Air pushes this piston along a bore, and its teeth turn the pinion of a rotary table. Origin at the piston's middle, x along the bore, pinion toward +y. Need: 4,000 a year.

- Bore 21 mm. Travel ±14.92 mm from mid-stroke, where fixed spigots stand at x ±48.5. A steel stop in the front one reaches x -48.2, for knocks that the rubber pad can't take.
- Pinion: axis at y 16.5, 18 teeth, module 1, 20°, shift +0.6, tip radius 10.6.
- The bore is open within 12.9 mm of the pinion's axis; no seal may get there.
- Each end carries a seal for a 15 mm groove floor, 2.3 wide, and a split guide ring, 18 mm inside, 20.8 outside, 2.5 wide.
- Rear face (+x): a rubber pad with a 5.3 mm stem, 4.2 long, and a 6 mm barb 3 mm in.
- A magnet, 8 x 4 mm, must work switches outside the bore on the -y side.
- A 3 mm pin in the front face, at y -4.5, sets the roll at assembly.
- Loads: 242 N of air, 910 N on a tooth in a knock. The air may be damp.

Damp air and a 910 N tooth load point to 420 stainless, which hardens. The piston is turned to 20.4 mm, so the steel stays off the bore. A flat is then milled, and the teeth are cut and induction hardened.

The seals set the length. Centred at ±30 mm, their grooves come no nearer than 13.7 mm to the pinion's axis in normal travel, and 12.97 if a knock drives a piston onto the steel stop, just clear of the open part at 12.9. With an end land outside each groove the piston is 65 mm long, which leaves about 1.1 mm to the spigots and 0.8 to the steel stop. The guide rings sit just inboard, at ±26.

The rack's datum line lies 6.9 mm from the piston's axis. The flat runs on to ±24.75 mm, so no shoulder meets the pinion when the rubber pad gives.

This steel is magnetic and would short the magnet's field. The magnet therefore stands in a shallow 8.1 mm seat inside a 13 mm pocket, with air round it. An undercut behind the 5 mm stem hole holds the pad's barb.

CAD program (CadQuery, mm):

```python
"""Rack piston. Along x, with its teeth toward +y, its front face toward -x and the seat of its bumper toward +x."""

import math
import cadquery as cq

DRILL_POINT = 140
EDGE, LEAD_IN = 0.3, 0.5  # broken edges; chamfer of the piston's ends
SIDES = (-1, 1)  # front and rear
BORE_Y = 16.5  # from the piston's axis to the pinion's
MODULE, TEETH, PRESSURE_ANGLE, BACKLASH = 1, 18, 20, 0.04  # backlash of pinion and rack each
PITCH_R = MODULE * TEETH / 2
PROFILE_SHIFT = 0.6  # the pinion's; thickens its teeth
DATUM_R = PITCH_R + PROFILE_SHIFT * MODULE
ROOT_FILLET = 0.3 * MODULE
RACK_D, RACK_END, RACK_GAPS = 20.4, 32.5, 14
RACK_DATUM_Y = BORE_Y - DATUM_R
SEAL_X, SEAL_GROOVE_D, SEAL_GROOVE_WIDTH = 30, 15, 2.65
WEAR_X, WEAR_GROOVE_D, WEAR_GROOVE_WIDTH = 26, 18, 2.7
WEAR_WIDTH = 2.5
RACK_FLAT_END = WEAR_X - WEAR_WIDTH / 2  # no shoulder meets the pinion when a bumper gives
MAGNET_SEAT_D = 8.1
MAGNET_FLOOR = 5.2
MAGNET_ROOM_D, MAGNET_ROOM_FLOOR = 13, 6.2  # an air gap, so that the steel doesn't short the field that the switches sense
TIMING_D, TIMING_DEPTH, TIMING_Y = 3, 3, -4.5  # a setting pin enters the front face here, and holds the rack's roll while the pinion goes in
STEM_HOLE_D = 5
STEM_HOLE_DEPTH = 4.5
CENTRE_HOLE_D, CENTRE_ANGLE = STEM_HOLE_D + 2 * EDGE, 60  # the mouth of the stem's hole
UNDERCUT_D = 6.2
UNDERCUT_WIDTH = 1.6


def point_length(d, angle=DRILL_POINT):
    return d / 2 * math.tan(math.radians(90 - angle / 2))


def turned(origin, *outline):
    """A solid of revolution about the line along x through origin, from its outline as (diameter, x)."""
    return (
        cq.Workplane("XY", origin=origin)
        .polyline([(x, d / 2) for d, x in outline])
        .close()
        .revolve(360, (0, 0, 0), (1, 0, 0))
    )


tip_y, root_y = RACK_DATUM_Y + MODULE, RACK_DATUM_Y - 1.25 * MODULE
half_gap = lambda y: (math.pi * MODULE / 2 + BACKLASH) / 2 + (y - RACK_DATUM_Y) * math.tan(math.radians(PRESSURE_ANGLE))
gap = (
    cq.Workplane("XY", origin=(0, 0, -RACK_D))
    .polyline([(-half_gap(root_y), root_y), (half_gap(root_y), root_y), (half_gap(tip_y), tip_y), (-half_gap(tip_y), tip_y)])
    .close()
    .extrude(2 * RACK_D)
    .edges("|Z and <Y")
    .fillet(ROOT_FILLET)
)
gaps = cq.Workplane("XY").rarray(math.pi * MODULE, 1, RACK_GAPS, 1).eachpoint(lambda loc: gap.val().moved(loc))

rack = (
    cq.Workplane("YZ", origin=(-RACK_END, 0, 0))
    .circle(RACK_D / 2)
    .extrude(2 * RACK_END)
    .edges("%CIRCLE")
    .chamfer(LEAD_IN)
)
for x, d, width in ((SEAL_X, SEAL_GROOVE_D, SEAL_GROOVE_WIDTH), (WEAR_X, WEAR_GROOVE_D, WEAR_GROOVE_WIDTH)):
    for side in SIDES:
        groove = cq.Workplane("YZ", origin=(side * x - width / 2, 0, 0)).circle(RACK_D).circle(d / 2).extrude(width)
        rack = rack.cut(groove)

flat = cq.Workplane("XY").box(2 * RACK_FLAT_END, RACK_D, 2 * RACK_D, centered=(True, False, True)).translate((0, tip_y, 0))
rack = rack.cut(flat).cut(gaps)

for d, floor in ((MAGNET_ROOM_D, MAGNET_ROOM_FLOOR), (MAGNET_SEAT_D, MAGNET_FLOOR)):
    rack = rack.cut(cq.Workplane("XZ", origin=(0, -floor, 0)).circle(d / 2).extrude(RACK_D / 2 - floor))

stem_hole = turned(
    (RACK_END, 0, 0),
    (0, 0),
    (CENTRE_HOLE_D, 0),
    (STEM_HOLE_D, -point_length(CENTRE_HOLE_D - STEM_HOLE_D, CENTRE_ANGLE)),
    (STEM_HOLE_D, UNDERCUT_WIDTH - STEM_HOLE_DEPTH),
    (UNDERCUT_D, UNDERCUT_WIDTH - STEM_HOLE_DEPTH),
    (UNDERCUT_D, -STEM_HOLE_DEPTH),
    (STEM_HOLE_D, -STEM_HOLE_DEPTH),
    (0, -STEM_HOLE_DEPTH - point_length(STEM_HOLE_D)),
)
timing_hole = turned(
    (-RACK_END, TIMING_Y, 0),
    (0, 0),
    (TIMING_D + 2 * EDGE, 0),
    (TIMING_D, EDGE),
    (TIMING_D, TIMING_DEPTH),
    (0, TIMING_DEPTH + point_length(TIMING_D)),
)
rack = rack.cut(stem_hole).cut(timing_hole)

result = rack
```
